Two axes of a sampling table each need a bracket that stands a 42 mm lead-screw stepper on a flat plate. One bracket must suit both, so we need 400 a year.

Datum: the motor's face and shaft axis. The motor has a 22 mm pilot, 2 mm high, and M3 threads on a 31 mm square. The plate lies 21.5 mm from the axis. Two M4 screws come through it, 8 mm to each side of the axis and 4 mm in front of the motor's face, with up to 7 mm of thread showing. On one axis the bracket stands in a pocket 52 mm wide, whose edge is 9 mm in front of that face.

The screw pushes and pulls with up to 60 N. At the end of travel its nut comes close: a 22 mm flange to 7.5 mm from the motor's face, and screw heads within 21.5 mm diameter to 4.5 mm. The nut's carrier then meets a 6 mm rubber bumper, 16 mm beside the axis. Dry indoor use.

Sixty newtons at 21.5 mm tip the bracket with 1.3 N m. Over half an 8 mm foot that puts about 320 N on the two M4 screws together, which they carry easily. So a plain 8 mm plate standing on its edge will do, milled from 6061. A bent sheet angle would save little and would hold the shaft's height less exactly.

The foot is machined 21.5 mm from the axis, with two M4 threads 8 mm deep in the middle of its thickness. The plate is 42 mm wide and fits the pocket with room on both sides.

The motor's pilot centres in a 22.1 mm bore. Only the first 3 mm keep that size. Beyond them the bore opens to 24 mm, so the nut's flange and screw heads can run into the bracket at the end of travel and still stop 1.5 mm short of the step. Four 3.4 mm holes take the motor's screws, and the flat face beside the bore leaves a place for the bumper.

The part in FreeCAD (millimetres):

```python
"""Motor bracket. About the motor's axis, with the motor's face at z = 0 and its foot toward -y."""

import math
import FreeCAD as App
import Part
from FreeCAD import Vector

NEMA17_HOLES = [(x, y) for x in (-15.5, 15.5) for y in (-15.5, 15.5)]
BRACKET_T, BRACKET_AXIS, BRACKET_HOLES = 8, 21.5, (-8, 8)
PITCH = {1.6: 0.35, 2: 0.4, 2.5: 0.45, 3: 0.5, 4: 0.7, 5: 0.8, 6: 1}
CLEAR = {1.6: 1.8, 2: 2.4, 2.5: 2.9, 3: 3.4, 4: 4.5, 5: 5.5, 6: 6.6}
UP = Vector(0, 0, 1)
FAR = Vector(0, 1, 0)


def slope(degrees):
    return math.tan(math.radians(degrees))


def at_z(z, points):
    return [(x, y, z) for x, y in points]


def holes(shape, points, way, d, depth):
    return shape.cut([Part.makeCylinder(d / 2, depth, Vector(*p), way) for p in points])


def drilled(shape, points, way, d, depth):
    """Blind holes that end in the drill's point."""
    shape = holes(shape, points, way, d, depth)
    return shape.cut([Part.makeCone(d / 2, 0, d / 2 * slope(31), Vector(*p) + way * depth, way) for p in points])


def tapped(shape, points, way, m, depth):
    """Blind threads, drilled three pitches deeper than they are tapped."""
    shape = drilled(shape, points, way, round(m - PITCH[m], 2), depth + 3 * PITCH[m])
    return holes(shape, points, way, m, depth)


def lead_in(shape, points, way, d, size=0.5):
    """Chamfers the mouths of bores."""
    return shape.cut([Part.makeCone(d / 2 + size, d / 2, size, Vector(*p), way) for p in points])


def seat(shape, points, way, d, depth, size=0.5):
    """A bore for a bearing, bush or pilot, with its lead-in."""
    shape = holes(shape, points, way, d, depth)
    return lead_in(shape, points, way, d, size)


def upright_edges(shape, y):
    """The full-height edges at the given y."""
    return [
        e for e in shape.Edges
        if abs(e.CenterOfMass.y - y) < 0.01 and e.BoundBox.ZLength > BRACKET_T - 0.01
    ]


bracket = Part.makeBox(42, BRACKET_AXIS + 21, BRACKET_T, Vector(-21, -BRACKET_AXIS, 0))
bracket = bracket.makeFillet(0.5, upright_edges(bracket, -BRACKET_AXIS))
bracket = bracket.makeFillet(3, upright_edges(bracket, 21))
bracket = seat(bracket, [(0, 0, 0)], UP, 22.1, BRACKET_T)  # NEMA 17 face
bracket = holes(bracket, [(0, 0, 3)], UP, 24, BRACKET_T)
bracket = holes(bracket, at_z(0, NEMA17_HOLES), UP, CLEAR[3], BRACKET_T)
bracket = tapped(bracket, [(x, -BRACKET_AXIS, BRACKET_T / 2) for x in BRACKET_HOLES], FAR, 4, 8)

result = bracket.removeSplitter()
Part.show(result)
```
